Design the dividing wheel of a 400 mm rotary table. One handwheel turn must move the platen 3°, and positions must land within ±30 seconds.

The worm is nitrided and polished: module 3, one start, right-handed, 38 mm pitch diameter. Its axis passes 197.5 mm from the platen's, 41.4 mm below the platen's bearing face. For quick indexing it swings away, and its tip then comes no nearer than 183.2 mm to the platen's axis. Your wheel must clear it.

The wheel hangs under the platen, against a flat ring 29.4 mm below the bearing face. That ring reaches out to radius 168 mm, has a register of 293.8 mm diameter, 5 mm high, and takes M8 screws on a 316 mm circle. Ribs in the head begin 62 mm below the bearing face.

Turning takes 120 N·m. A cut with the clamps slack could bring 500 N·m, or 500 / 0.178 = 2.8 kN at the teeth. Greased, enclosed, 40 a year.

Three degrees a turn from a single-start worm means 120 teeth. At the 178 mm pitch radius, 30 seconds is only 0.026 mm, so mounting matters as much as cutting. The bore is 294 mm, 0.2 mm over the register. The wheel is clocked true to the spindle first, then reamed for two dowels.

CuSn12 slides well on a nitrided worm. The blank is a centrifugally cast ring, 24 mm wide. Forty a year don't justify a special worm hob, so an ordinary gear hob cuts the teeth. That leaves point contact, and lapping with the wheel's own worm widens it. The two stay together.

The outside radius is 182.1 mm, which clears the withdrawn worm by about 1 mm. A rim this low leaves only a shallow throat, 0.6 mm deep.

Six M8 screws are sunk from below. At 25 N·m each pulls about 15 kN, so friction holds 6 × 15 × 0.12 = 11 kN at their 158 mm radius, against 500 / 0.158 = 3.2 kN there.

CAD program (FreeCAD, mm):

```python
"""Worm wheel. Throated, hobbed and lapped in with its worm; a tooth stands on +x, which faces the worm. It is clocked true to the spindle's journal before it is dowelled. z = 0 is the wheel's middle, level with the worm's axis and 41.4 mm below the platen's bearing face; the +z side seats on the platen."""

import math
import FreeCAD as App
import Part
from FreeCAD import Vector


def lead_angle(module, worm_d, starts=1):
    return math.degrees(math.asin(module * starts / worm_d))


def pitch_radius(module, teeth, helix):
    return module * teeth / 2 / math.cos(math.radians(helix))


CLEAR = {5: 5.5, 6: 6.6, 8: 9, 10: 11, 12: 13.5}
COUNTERBORE = {5: 9.5, 6: 11, 8: 14, 10: 18, 12: 20}
SEAT_EDGE = 1
WHEEL_RIM, WHEEL_ROOT = 1.3, 1.4  # these set how far out and in the gaps' flanks are drawn, in modules from the worm's pitch line
HOB_RIM, HOB_ROOT = 1.2, 1.25  # the wheel's rim beside its throat, and its root, in modules from the same line
HOB_CORNER = 0.025  # how far a hobbed root's round corners have risen a fifth of the way in, in modules
WHEEL_TEETH = 120  # the dial has three degrees to a turn
WHEEL_M = 3
WHEEL_SHIFT = -0.7
WHEEL_W = 24
WORM_D = 38
BACKLASH = 0.1
WHEEL_HELIX = lead_angle(WHEEL_M, WORM_D)
WHEEL_R = pitch_radius(WHEEL_M, WHEEL_TEETH, WHEEL_HELIX) + WHEEL_SHIFT * WHEEL_M
WHEEL_BORE_R = 147
WHEEL_SCREW_R = 158
WHEEL_GRIP = 15
UP = Vector(0, 0, 1)


def polar(r, angle):
    return r * math.cos(math.radians(angle)), r * math.sin(math.radians(angle))


def circle_of(r, count, z=0, start=0):
    return [Vector(*polar(r, start + 360 * k / count), z) for k in range(count)]


WHEEL_SCREWS = circle_of(WHEEL_SCREW_R, 6, start=90 + 15)
WHEEL_DOWELS = circle_of(WHEEL_SCREW_R, 2, start=90 + 45)


def drill(places, d, z0, z1):
    """Cylinders along z at each place, from z0 up to z1."""
    return [Part.makeCylinder(d / 2, z1 - z0, place + Vector(0, 0, z0)) for place in places]


def worm_lead(module, d, starts=1):
    return math.pi * d * math.tan(math.radians(lead_angle(module, d, starts)))


def wheel_teeth(module, teeth, width, r, worm_d, backlash, starts=1):
    """The gaps that the worm generates; a tooth stands on +x.

    Hobbed gaps keep their middle section right across the face, and get their lines of contact by lapping."""
    lead, slope = worm_lead(module, worm_d, starts), math.tan(math.radians(20))
    pitch, twist, out_r = lead / starts, lead / math.tau, r + (WHEEL_RIM + 0.5) * module
    rolling_r = teeth * pitch / math.tau

    def touch(x, side):
        """The worm's middle section is a rack, which touches the wheel's flank here."""
        along = side * (pitch / 4 + backlash / 2 - (r - x) * slope)
        y = side * (rolling_r - x) / slope
        return App.Rotation(UP, math.degrees((along - y) / rolling_r)).multVec(Vector(x, y, 0))

    def flank(side):
        foot = r - (WHEEL_ROOT - 0.05) * module
        top = (rolling_r + slope * math.sqrt((1 + slope**2) * out_r**2 - rolling_r**2)) / (1 + slope**2)
        return [touch(foot + (top - foot) * k / 3, side) for k in range(4)]

    def spline(points, **options):
        curve = Part.BSplineCurve()
        curve.interpolate(Points=points, **options)
        return curve.toShape()

    left, right = flank(-1), flank(1)
    root = [left[0]]
    for share, rise in ((0.2, HOB_CORNER), (0.5, 0), (0.8, HOB_CORNER)):
        out = left[0] + (right[0] - left[0]) * share
        out.normalize()
        root.append(out * (r - (HOB_ROOT - rise) * module))
    root.append(right[0])

    steps = [0.0, 1.0, 2.0, 3.0]
    section = Part.Wire([
        spline(left, Parameters=steps),
        Part.LineSegment(left[-1], right[-1]).toShape(),
        spline(right, Parameters=steps),
        spline(root),
    ])

    end = (width + 1) / 2
    sections = []
    for level in (-end, end):
        angle = math.degrees(2 * twist * level / worm_d / rolling_r)
        sections.append(section.rotated(Vector(), UP, angle).translated(Vector(0, 0, level)))
    gap = Part.makeLoft(sections, True, True)
    return [gap.rotated(Vector(), UP, 360 * (k + 0.5) / teeth) for k in range(teeth)]


def worm_wheel_blank():
    rim_r, half = WHEEL_R + HOB_RIM * WHEEL_M, WHEEL_W / 2
    # the throat hollows the rim round the worm
    throat_r, centres = WORM_D / 2 - WHEEL_M, WHEEL_R + WORM_D / 2
    throat_z = math.sqrt(throat_r**2 - (centres - rim_r) ** 2)
    low, high = Vector(rim_r, 0, -throat_z), Vector(rim_r, 0, throat_z)
    sides = Part.makePolygon([
        high,
        Vector(rim_r, 0, half),
        Vector(WHEEL_BORE_R + SEAT_EDGE, 0, half),
        Vector(WHEEL_BORE_R, 0, half - SEAT_EDGE),
        Vector(WHEEL_BORE_R, 0, -half + SEAT_EDGE),
        Vector(WHEEL_BORE_R + SEAT_EDGE, 0, -half),
        Vector(rim_r, 0, -half),
        low,
    ])
    throat = Part.Arc(low, Vector(centres - throat_r, 0, 0), high).toShape()
    profile = Part.Face(Part.Wire(sides.Edges + [throat]))
    # start the turn in the middle of a gap, so that the seam crosses no tooth
    profile = profile.rotated(Vector(), UP, 180 / WHEEL_TEETH)
    return profile.revolve(Vector(), UP, 360)


wheel = worm_wheel_blank()

joint = WHEEL_W / 2
seat = joint - WHEEL_GRIP
holes = drill(WHEEL_DOWELS, 8, -WHEEL_W, WHEEL_W)
wheel = wheel.cut(holes)
wheel = wheel.cut(drill(WHEEL_SCREWS, CLEAR[8], seat, joint))
wheel = wheel.cut(drill(WHEEL_SCREWS, COUNTERBORE[8], seat - WHEEL_W, seat))
wheel = wheel.cut(wheel_teeth(WHEEL_M, WHEEL_TEETH, WHEEL_W, WHEEL_R, WORM_D, BACKLASH))

result = wheel
Part.show(result)
```
